Please design the bracket that pins an electric cylinder to slotted aluminium profiles. A machine has two cylinders with a bracket at each end, so four a year, and I want one part for all four places.

The cylinder's rod end has a 16 mm bore and a ball 21 mm wide; its eye is 42 mm across. It pushes and pulls with up to 5 kN and swings a few degrees.

At the top the bracket hangs from a flat profile face, with the pin axis 57 mm below that face. At the bottom it is bolted up against the underside of two parallel profiles, 120 mm apart in the clear, and its pin sits between them, 43 mm above that underside. M8 slot nuts can sit in slots 160 mm apart at three of the places. At the fourth the slots are 40 mm apart and run the other way.

One part serves both ends if its base is 57 − 43 = 14 mm thick: at the top its back lies on the profile, at the bottom its lug side does. Four 9 mm holes on a 40 × 160 mm pattern meet both slot spacings.

Two lugs 14.4 mm thick leave 21.2 mm for the 21 mm ball. They are 44 mm wide, so they pass between the lower profiles. At 5 kN the pin presses on them with 5,000/(2 × 16 × 14.4) = 11 MPa. The base works harder: 2,500 N on a 58 mm arm, over a section of 80 × 14 mm, gives 55 MPa. 6061 carries that easily.

The bracket is milled from a block. Both pin holes are reamed in one pass, so they line up, and the mouth on the entry side is chamfered to lead the pin in.

CAD program (CadQuery, mm):

```python
"""Clevis, drawn lugs up as it stands at the bottom, with the back of its base on z = 0; at the top it hangs the other way up."""

import cadquery as cq

GRID = 40
HALF = GRID / 2
GIRDER_Y = 80
CLEVIS_BASE, PIN_HEIGHT, LUG_W, LUG_SPAN, LUG_GAP, PIN_D = (80, 200, 14), 57, 44, 50, 21.2, 16
CLEVIS_HOLES = [(x, y) for x in (-HALF, HALF) for y in (-GIRDER_Y, GIRDER_Y)]
METRIC = {3: (0.5, 3.4, 6.5), 4: (0.7, 4.5, 8), 5: (0.8, 5.5, 10), 6: (1, 6.6, 11), 8: (1.25, 9, 14), 10: (1.5, 11, 18), 12: (1.75, 13.5, 20), 16: (2, 17.5, 26)}
LEAD_IN = 0.5

lugs = (
    cq.Workplane("XY")
    .rarray((LUG_SPAN + LUG_GAP) / 2, 1, 2, 1)
    .rect((LUG_SPAN - LUG_GAP) / 2, LUG_W)
    .extrude(PIN_HEIGHT + 16)
    .edges("|Z")
    .fillet(1.5)
)

clevis = (
    cq.Workplane("XY")
    .box(*CLEVIS_BASE, centered=(True, True, False))
    .edges("|Z")
    .fillet(8)
    .faces(">Z")
    .workplane(origin=(0, 0, 0))
    .pushPoints(CLEVIS_HOLES)
    .hole(METRIC[8][1])
    .union(lugs)
    .copyWorkplane(cq.Workplane("ZY", origin=(-LUG_SPAN / 2, 0, PIN_HEIGHT)))
    .cskHole(PIN_D, PIN_D + 2 * LEAD_IN, 90)
)

result = clevis
```
